A flat-bottomed motor has to stand on a round arm. Design the seat between them for a spraying drone; we need 1,600 a year.

The arm is a carbon tube of 50 mm outside diameter, lined inside where the bolts pass. The motor's base is a 104 mm disc, only 4 mm thick outside its middle 76 mm, and its underside is 30 mm above the tube's axis. Measured from the motor's axis, four M5 bolts come up through the tube at ±31 mm along and ±12 mm across, and screw into the base. The controller box begins 61 mm inboard of the motor's axis.

The rotor lifts 420 N and its torque reaches 21 N m. The seat must not cut into the carbon. Rain, dust and pesticide reach it.

The section is the same all along the tube: flat on top, a 25 mm radius below. That suits an extruded profile, and 1,600 pieces use over 150 m of it a year. Milling the hollow into each block would cost more. The alloy is 6063-T6, sawn, drilled in a jig and anodised.

The saddle is 42 mm wide. Its hollow reaches about 51° round the tube on each side of the top, which spreads the bolts' clamping over the carbon. The horns end in 1.5 mm lands, not knife edges. Over the tube's crown 5 mm of metal remains.

At 96 mm long it carries the thin rim of the base to within 4 mm of its edge along the arm, and stays 13 mm clear of the controller. The four 5.5 mm holes let the bolts pass into the base, so one set of bolts clamps everything.

The model, in CadQuery:

```python
"""Motor saddle."""

import math
import cadquery as cq

CLEAR = {3: 3.4, 4: 4.5, 5: 5.5, 6: 6.6, 8: 9.0}
TUBE_D = 50
TUBE_R = TUBE_D / 2
MOTOR_BOLT_S, MOTOR_BOLT_T = 31, 12
MOTOR_SEAT_Z, MOTOR_SADDLE_W, MOTOR_SADDLE_L = 30, 42, 96
SIDES = (1, -1)

MOTOR_BOLTS = [(a * MOTOR_BOLT_S, b * MOTOR_BOLT_T) for a in SIDES for b in SIDES]


def saddle_section(width, seat_z):
    """A block on the tube with a flat face at seat_z; the horns end in a land."""
    horn = math.copysign(math.sqrt(TUBE_R ** 2 - (width / 2 - 1.5) ** 2), seat_z)
    return (
        cq.Sketch()
        .push([(0, (seat_z + horn) / 2)])
        .rect(width, abs(seat_z - horn))
        .reset()
        .circle(TUBE_R, mode="s")
    )


result = (
    cq.Workplane("YZ")
    .placeSketch(saddle_section(MOTOR_SADDLE_W, MOTOR_SEAT_Z))
    .extrude(MOTOR_SADDLE_L / 2, both=True)
    .faces(">Z")
    .workplane(origin=(0, 0, MOTOR_SEAT_Z))
    .pushPoints(MOTOR_BOLTS)
    .hole(CLEAR[5])
)
```
